At a robot wrist's second axis, a hollow bevel gear must be joined to the housing that it turns, and its bearing clamped at the same time. Distances are along that axis, from the gear's apex.

- Bearing: inner ring bore 110 mm, outer face at 56 mm; to be clamped toward the apex.
- Gear tail: Ø109.98 up to 65 mm, then an M108 × 1 thread from 67.2 to 76 mm.
- A stationary ring surrounds the joint. It holds a lip seal, 115 × 120 × 4 mm, between 59.5 and 63.5 mm, and its face ends at 64.7 mm.
- Housing: recess Ø140 with its floor at 70.3 mm, ten M4 threads and two Ø4 dowels on Ø128; behind the floor, a Ø116.4 room to 76.3 mm.
- Peak torque 180 N m, reversing. It must not work loose.
- 300 a year.

One turned piece acts as nut, seal surface and coupling. It is 42CrMo4, because the seal needs a hard track: the Ø115 land is induction hardened and ground.

Its nose, from Ø110 to Ø115, presses on the bearing's inner ring as the M108 × 1 thread tightens. The plain bore ahead of the thread centres it on the gear's tail.

The flange is Ø140 and 5 mm thick, and clears the stationary face by 0.6 mm. No screw head may stand out there, so the ten M4 screws are countersunk. Hub and housing are joined first, then turned onto the gear together.

Reversing torque could unscrew the thread. Three radial 4 mm pins therefore pass through the hub's Ø116 skirt into the gear. Even alone they carry 180 / (3 × 0.054) = 1.1 kN each, or 88 MPa in shear. The hub is made without their holes: holes made beforehand would miss the gear's, by 0.9 mm for each degree, as nothing fixes the angle at which the thread comes tight. Once the hub is tight, they are drilled and then reamed to Ø3.97 from outside, through housing, hub and gear together, at 73 mm and midway between screws. The chips are drawn off before any grease goes in. The designers of gear and housing are asked to leave these holes out too.

CAD program (CadQuery, mm):

```python
"""Bend hub."""

import math
import cadquery as cq


def sin(degrees):
    return math.sin(math.radians(degrees))


def cos(degrees):
    return math.cos(math.radians(degrees))


def polar(r, angle):
    return (r * cos(angle), r * sin(angle))


def bolt_circle(d, count, start=0):
    return [polar(d / 2, start + 360 * k / count) for k in range(count)]


CLEAR = {3: 3.4, 4: 4.5, 5: 5.5, 6: 6.6, 8: 9, 10: 11, 12: 13.5, 16: 17.5}  # ISO 273 medium
CSK = 2.24  # ISO 10642 head, in diameters
EDGE = 0.4  # lead-in on turned corners
SLIP = 0.03  # a pilot's clearance on the radius
SLIM = 8
MIDDLE_RACE = 55
BEND_BEARING = 48
SEAM = 65
SEAM_GAP = 0.3
SKIRT_END = 76
BEND_THREAD, BEND_RELIEF = (108, 1), (53.2, SEAM, SEAM + 2.2)
HUB_FLANGE, HUB_NUT = (70, SEAM + SEAM_GAP + 5), 58  # radius and back face; radius
BEND_SEAL = (115, 120, 4)
BEND_HUB_PROFILE = [
    (MIDDLE_RACE, BEND_BEARING + SLIM),
    (BEND_SEAL[0] / 2, BEND_BEARING + SLIM),
    (BEND_SEAL[0] / 2, SEAM + SEAM_GAP),
    (HUB_FLANGE[0] - SLIP, SEAM + SEAM_GAP),
    (HUB_FLANGE[0] - SLIP, HUB_FLANGE[1]),
    (HUB_NUT, HUB_FLANGE[1]),
    (HUB_NUT, SKIRT_END),
    (BEND_THREAD[0] / 2, SKIRT_END),
    (BEND_THREAD[0] / 2, BEND_RELIEF[2]),
    (MIDDLE_RACE, BEND_RELIEF[2]),
]
HUB_DOWELS = bolt_circle(128, 2)
HUB_BOLTS = [point for k, point in enumerate(bolt_circle(128, 12)) if k % 6]
GEAR_DOWEL = (4, 10)
DOWEL_SLIP = 0.03  # a dowel of the wrist is pressed into one piece, and its seat in the other is reamed so much over
# The lock pins' holes are not made here. They are drilled and reamed through housing, hub and gear once the hub is tight,
# at z = 73 and at 45, 75 and 135 degrees


def broken(profile, edge=EDGE):
    """A counter-clockwise profile with its square outside corners chamfered."""
    points = []
    for a, b, c in zip(profile[-1:] + profile, profile, profile[1:] + profile[:1]):
        come, go = cq.Vector(b) - cq.Vector(a), cq.Vector(c) - cq.Vector(b)
        square = come.normalized().cross(go.normalized()).z > 0.99
        if square and min(come.Length, go.Length) > 2.2 * edge:
            start = cq.Vector(b) - come.normalized() * edge
            end = cq.Vector(b) + go.normalized() * edge
            points += [(start.x, start.y), (end.x, end.y)]
        else:
            points.append(b)
    return points


hub = (
    cq.Workplane("XZ")
    .polyline(broken(BEND_HUB_PROFILE))
    .close()
    .revolve(360, (0, 0, 0), (0, 1, 0))
)

# The flange's holes start at its seam face, which looks down
seam_face = cq.Workplane(cq.Plane((0, 0, SEAM + SEAM_GAP), (1, 0, 0), (0, 0, -1)))

result = (
    hub.copyWorkplane(seam_face)
    .pushPoints([(x, -y) for x, y in HUB_BOLTS])
    .cskHole(CLEAR[4], CSK * 4, 90)
    .copyWorkplane(seam_face)
    .pushPoints([(x, -y) for x, y in HUB_DOWELS])
    .hole(GEAR_DOWEL[0] + DOWEL_SLIP)
)
```
